Inside a robot's forearm, this shaft takes the drive from a gear wheel at the elbow to a reducer near the wrist. Another shaft, 30 mm in diameter, runs through it at a different speed.

Datum: the rear face of the 6009 bearing (45 × 75 × 16 mm) that must locate the shaft both ways.
- Wheel: its hub has a 45 mm bore with a 6 mm keyway and ends at the datum. Another bearing fills the bore behind −54 mm. A dog-point screw, 4 mm at the tip, enters at −20 mm.
- Oil seal: 45 mm lip, from 487 to 495 mm.
- Reducer input: 45 mm bore with a 6 mm keyway, from 532 mm to a stop at 567 mm.

The torque is 24 N m, 48 N m at the peak, at up to 960 rpm. The aluminium forearm grows more than steel when warm. Five a year.

The inner shaft sets the bore and the bearing sets the outside: 33 mm leaves 1.5 mm all round the 30 mm shaft, within a 45 mm outside. Torque hardly matters, as 48 N m gives about 4 MPa in this tube.

The shaft is sawn from 42CrMo4 tube and faced to 618 mm, its groove is turned, its key seats are milled, and its outside is ground along the whole length. One diameter serves wheel, bearing, seal and reducer. The seal goes on from the front, over a thin sleeve that covers the key seat there, as its edges would cut the lip.

The bearing's inner ring is held between the wheel's hub and a circlip at 16 mm. A dimple for the dog point fixes the wheel. The front end can slide along its key and ends 1 mm short of the reducer's stop, so the forearm can grow or shrink without loading the bearing.

Each end has a seat for a 6 × 18 mm key, sunk 3.5 mm, which leaves 2.5 mm of wall. Small lead-ins at both ends help bearing and wheel on.

The model, in build123d:

```python
"""J4 shaft: it drives J4, the joint that rolls the wrist.

It runs along z toward the wrist, from its rear end at z = 0; the datum, the 6009 bearing's rear face, lies at z = 52.
"""

import functools
from collections import namedtuple
from build123d import *

FOREARM = 1190
SHAFT_FIT = 0.006  # k5: the ground shafts in their bearings, which go on warmed to 110 C
SLIDE = 0.02  # play of a keyed hub or a bearing's outer ring, which is pushed home by hand
KEY_FIT = 0.02  # P9: a key seat under its key
Drilled = namedtuple("Drilled", "plane d depth tap thread sink ream pitch", defaults=(0, 0, 0, False, 0))  # the plane lies on the mouth and faces out; pitch: if not the usual one


def facing(origin, normal, x=None):
    """A plane at origin that faces along normal, one of "+X" to "-Z"."""
    way = [0, 0, 0]
    way["XYZ".index(normal[1])] = 1 if normal[0] == "+" else -1
    return Plane(origin, x or ((0, 1, 0) if normal[1] == "X" else (1, 0, 0)), way)


Key = namedtuple("Key", "w h length sunk")  # DIN 6885 A
KEY_6 = Key(6, 6, 18, 3.5)
Bearing = namedtuple("Bearing", "bore outside width")
B6006 = Bearing(30, 55, 13)
B6009 = Bearing(45, 75, 16)
Circlip = namedtuple("Circlip", "d thick groove slot wide")  # DIN 471 on a shaft, DIN 472 in a bore; its groove has a diameter and a slot's width
CIRCLIPS = {clip.d: clip for clip in (Circlip(17, 1, 16.2, 1.1, 2.3), Circlip(30, 1.5, 28.6, 1.6, 3.5), Circlip(45, 1.75, 42.5, 1.85, 4.7),
                                      Circlip(55, 2, 58, 2.15, 5), Circlip(62, 2, 65, 2.15, 5.5), Circlip(75, 2.5, 78, 2.65, 6.6))}
WRIST_SHAFT_STOP = -30
Gear = namedtuple("Gear", "module teeth width bore hub hub_length key recess", defaults=(None,))
DOG_POINT = (4, 3)
J4_SCREW_BACK = 20
J4_WHEEL = Gear(1.5, 116, 20, 45 + SLIDE, 58, 49, KEY_6, (B6006.outside + SLIDE, B6006.width + 1.5))  # the inner shaft's bearing floats in it
J4_PLANE = 274
J4_BEARING_X = J4_PLANE + J4_WHEEL.width + J4_WHEEL.hub_length
J4_FACE = -250  # the J4 reducer's output, from the wrist centre
J4_X = FOREARM + J4_FACE
Shaft = namedtuple("Shaft", "d bore length key seats clips body dimple mouth", defaults=(None, None, None))
FLOAT = 1  # end play of a floating bearing or shaft
J4_SHAFT_X = J4_PLANE + 17
J4_LENGTH = J4_X + WRIST_SHAFT_STOP - FLOAT - J4_SHAFT_X
J4_SHAFT = Shaft(45, 33, J4_LENGTH, KEY_6, (14, J4_LENGTH - 16), (J4_BEARING_X + B6009.width - J4_SHAFT_X,), dimple=J4_BEARING_X - J4_SCREW_BACK - J4_SHAFT_X)


def outline(points):
    """A face through the points; a third number rounds that corner."""
    with BuildSketch() as sketch:
        Polygon(*[p[:2] for p in points], align=None)
        for x, y, radius in [p for p in points if len(p) > 2]:
            fillet(sketch.vertices().sort_by_distance((x, y))[0], radius)
    return sketch.sketch


def turn(points, plane=Plane.XY, mode=Mode.ADD):
    """Revolves an outline of (radius, height) about the plane's normal."""
    return revolve(plane.location * Plane.XZ.location * outline(points), Axis(plane.origin, plane.z_dir), mode=mode)


def boss(plane, d, height, mode=Mode.ADD):
    with Locations(plane):
        Cylinder(d / 2, height, align=(Align.CENTER, Align.CENTER, Align.MIN), mode=mode)


@functools.cache
def drill_body(d, depth, tap, thread, sink):
    """The room that a drill, its tap and its countersink leave."""
    r = (tap or d) / 2
    mouth = [(sink / 2, 0), (r, r - sink / 2)] if sink else [(r, 0)]
    core = [(r, -thread), (d / 2, -thread)] if tap else []
    with BuildPart() as body:
        turn([(0, 0), *mouth, *core, (d / 2, -depth), (0, -depth - 0.3 * d)])
    return body.part


def drill(holes):
    add([h.plane.location * drill_body(*h[1:6]) for h in holes], mode=Mode.SUBTRACT)


def clip_groove(clip, z):
    """The groove of a circlip that stands on z: where it begins and ends."""
    return z - (clip.slot - clip.thick) / 2, z + (clip.slot + clip.thick) / 2


def top(z):
    return Plane.XY.offset(z)


def key_on(d, key, z, height, mode=Mode.ADD):
    """A key, or its seat, on the +x side of a shaft."""
    with BuildSketch(facing((d / 2 - key.sunk, 0, z), "+X", (0, 0, 1))) as sketch:
        SlotOverall(key.length, key.w)
    extrude(sketch.sketch, height, (1, 0, 0), mode=mode)


def hub_port(hub, z):
    """The mouth of a hub's set screw."""
    return facing((0, hub / 2, z), "+Y")


SHAFT_LEAD = 0.3


def shaft_outside(shaft):
    r = (shaft.d + SHAFT_FIT) / 2
    steps = [[(r, low), (CIRCLIPS[shaft.d].groove / 2, low), (CIRCLIPS[shaft.d].groove / 2, high), (r, high)] for low, high in (clip_groove(CIRCLIPS[shaft.d], z) for z in shaft.clips)]
    if shaft.body:
        d, low, high = shaft.body
        steps.append([(r, low), (d / 2, low), (d / 2, high), (r, high)])
    return [(r - SHAFT_LEAD, 0), (r, SHAFT_LEAD), *sum(sorted(steps, key=lambda step: step[0][1]), []), (r, shaft.length - SHAFT_LEAD), (r - SHAFT_LEAD, shaft.length)]


def shaft_holes(shaft):
    return [Drilled(hub_port(shaft.d + SHAFT_FIT, shaft.dimple), DOG_POINT[0] + 0.2, DOG_POINT[1] + 0.2)] if shaft.dimple else []


shaft = J4_SHAFT

with BuildPart() as bar:
    turn([(shaft.bore / 2, 0), *shaft_outside(shaft), (shaft.bore / 2, shaft.length)])
    for z in shaft.seats:
        key_on(shaft.d, shaft.key._replace(w=shaft.key.w - KEY_FIT), z, shaft.key.h, Mode.SUBTRACT)
    if shaft.mouth:
        boss(top(0), *shaft.mouth, Mode.SUBTRACT)
    if shaft.dimple:
        drill(shaft_holes(shaft))

result = bar.part
```
